- One of two folding blades on a drone's rotor that turns clockwise, seen from above.
- Datum: the blade's pivot, 40 mm from the rotor's axis.
- Rotor diameter: 762 mm.
- Pivot: a fixed bush of 7.9 mm diameter. The space between its two washers is 8 mm, and the washers are 16 mm across. A wave spring holds the upper washer down on the blade and lets it yield by up to 0.45 mm.
- The hub's body ends 17.5 mm from the pivot, toward the axis.
- Motor: 100 rpm/V on 44.4 V, 7.6 N m at most.
- Lift: 34 N per blade in hover, up to 75 N. Speed at full thrust is about 4,100 rpm.
- Spinning straightens the blade; it is folded by hand.
- Dust, chemicals and the odd stalk. Users replace it often.
- 8,000 a year.

Cheap, equal replacements call for moulding. Glass-filled nylon is gated at the root, so that the fibres lie along the pull.

The chord grows from 24 mm at the neck to about 61 mm, then falls to 22 mm near the tip. Thickness falls from 7.7 to 1.6 mm. The section is undercambered for lift at modest speed, and its thickness stands upright on the camber line, so both faces leave a two-part mould. The edges keep a 0.6 mm land that the plastic can fill.

With about 58 g centred 163 mm from the axis, the blade pulls outward with 0.058 x 0.163 x 429² = 1.7 kN. Its outer part rises above the root, so this pull takes some of the lift's bending off the neck.

The eye is 26 mm across and 8 mm thick, with an 8.2 mm bore. A ring groove and three flutes core eye and neck from below, to keep the walls even.

The part in FreeCAD (millimetres):

```python
"""Clockwise blade. hand 1 turns anticlockwise, seen from above."""

from math import radians, tan

import FreeCAD as App
import Part
from FreeCAD import Vector

DRAFT = 1
BLADE_ROOT_R = 13
BLADE_ROOT_T = 8
BUSH_D = 7.9
BLADE = [(4, 12, 0, -12, 0, 7.7, 0), (22, 13, 0, -15, -0.6, 7.7, 0.2), (46, 15, 1.5, -28, -5.4, 6.4, 1.6), (76, 17, 3.2, -44, -10.6, 4.8, 3.2),
         (112, 17, 5, -43, -8.6, 4.1, 3.4), (170, 16, 5, -35, -4.8, 3.3, 3), (240, 14, 5, -26, -0.9, 2.6, 2.4), (305, 12, 4.8, -17.5, 1.3, 2, 1.7),
         (341, 10, 4.5, -12, 2.1, 1.6, 1.1)]
AIRFOIL = [(0, 0, 0), (0.02, 0.3, 0.09), (0.07, 0.62, 0.29), (0.16, 0.88, 0.59), (0.32, 1, 0.92), (0.55, 0.84, 0.97), (0.78, 0.48, 0.64), (1, 0, 0)]
BLADE_LAND, BLADE_TIP_R, BLADE_SECTIONS = 0.6, 14, 48
EYE_GROOVE, FLUTE_W, FLUTES = (8.3, 10.3, 0.4), 1.8, [(6.6, 60, 0), (1, 66, 0), (-4.6, 62, -0.6)]  # cores under eye and neck: y, end and roof
Z = Vector(0, 0, 1)


def slope(angle):
    return tan(radians(angle))


def wire(points):
    return Part.makePolygon(points + points[:1])


def rectangle(x0, x1, y0, y1, z):
    return wire([Vector(x0, y0, z), Vector(x1, y0, z), Vector(x1, y1, z), Vector(x0, y1, z)])


def block(x0, x1, y0, y1, z0, z1):
    return Part.makeBox(x1 - x0, y1 - y0, z1 - z0, Vector(x0, y0, z0))


def spun(profile):
    """A profile of (radius, height) revolved about the z axis."""
    face = Part.Face(wire([Vector(r, 0, h) for r, h in profile]))
    return face.revolve(Vector(0, 0, 0), Z, 360)


def evenly(rows, count):
    """Rows at even steps, on smooth curves that pass through the given ones without overshooting."""
    rates = [[(v - u) / (b[0] - a[0]) for u, v in zip(a, b)] for a, b in zip(rows, rows[1:])]
    slopes = [rates[0], *([2 * p * q / (p + q) if p * q > 0 else 0 for p, q in zip(a, b)] for a, b in zip(rates, rates[1:])), rates[-1]]
    for n in range(count):
        x = rows[0][0] + (rows[-1][0] - rows[0][0]) * n / (count - 1)
        k = max(k for k, row in enumerate(rows[:-1]) if row[0] <= x)
        h = rows[k + 1][0] - rows[k][0]
        t = (x - rows[k][0]) / h
        yield [(1 - t) ** 2 * ((1 + 2 * t) * a + t * h * p) + t * t * ((3 - 2 * t) * b + (t - 1) * h * q) for a, b, p, q in zip(rows[k], rows[k + 1], slopes[k], slopes[k + 1])]


def camber_line(x, y0, z0, y1, z1, camber):
    return [Vector(x, y0 + (y1 - y0) * f, z0 + (z1 - z0) * f + camber * rise) for f, _, rise in AIRFOIL]


def spline(points, parameters):
    curve = Part.BSplineCurve()
    curve.interpolate(Points=points, Parameters=parameters)
    return curve.toShape()


def airfoil(x, y0, z0, y1, z1, thickness, camber):
    """A blade's section: the thickness stands upright on the camber line, so that both faces leave the mould."""
    upper, lower = ([point + Z * (k * (BLADE_LAND + share * (thickness - BLADE_LAND)) / 2) for point, (_, share, _) in zip(camber_line(x, y0, z0, y1, z1, camber), AIRFOIL)]
                    for k in (1, -1))
    at = [float(f) for f, _, _ in AIRFOIL]
    return Part.Wire([spline(upper, at), Part.makeLine(upper[-1], lower[-1]), spline(lower, at), Part.makeLine(lower[0], upper[0])])


hand = -1

rows = list(evenly(BLADE, BLADE_SECTIONS))
blade = Part.makeLoft([airfoil(x, hand * y0, z0, hand * y1, *rest) for x, y0, z0, y1, *rest in rows], True, False, False, 8)
tip = BLADE[-1][0] - BLADE_TIP_R - 0.2
blade = blade.cut(block(tip, 400, -40, 40, -20, 20).cut(Part.makeCylinder(BLADE_TIP_R, 40, Vector(tip, -hand, -20))))

root = [Part.makeCone(BLADE_ROOT_R, BLADE_ROOT_R - BLADE_ROOT_T / 2 * slope(DRAFT), BLADE_ROOT_T / 2, Vector(0, 0, 0), Z * k) for k in (-1, 1)]
blade = blade.multiFuse(root).removeSplitter()
blade = blade.cut(Part.makeCylinder((BUSH_D + 0.3) / 2, 10, Vector(0, 0, -5)))

inner, outer, roof = EYE_GROOVE
blade = blade.cut(spun([(inner - 0.2, -5), (outer + 0.2, -5), (outer, roof - 0.5), ((inner + outer) / 2, roof), (inner, roof - 0.5)]))

for y, end, roof in FLUTES:  # their roofs run out gently
    x0, y0, y1 = BLADE_ROOT_R - abs(y) / 2, hand * y - FLUTE_W / 2 - 0.2, hand * y + FLUTE_W / 2 + 0.2
    by = (6 + roof) * slope(2)
    flute = Part.makeLoft([rectangle(x0, end, y0, y1, -6), rectangle(x0 + by, end - by, y0 + by, y1 - by, roof)], True, True)
    runout = Part.Face(wire([Vector(end - 16, -20, roof + 1), Vector(end + 4, -20, roof - 4), Vector(end + 4, -20, roof + 1)]))
    blade = blade.cut(flute.cut(runout.extrude(Vector(0, 40, 0))))

result = blade.removeSplitter()
Part.show(result)
```
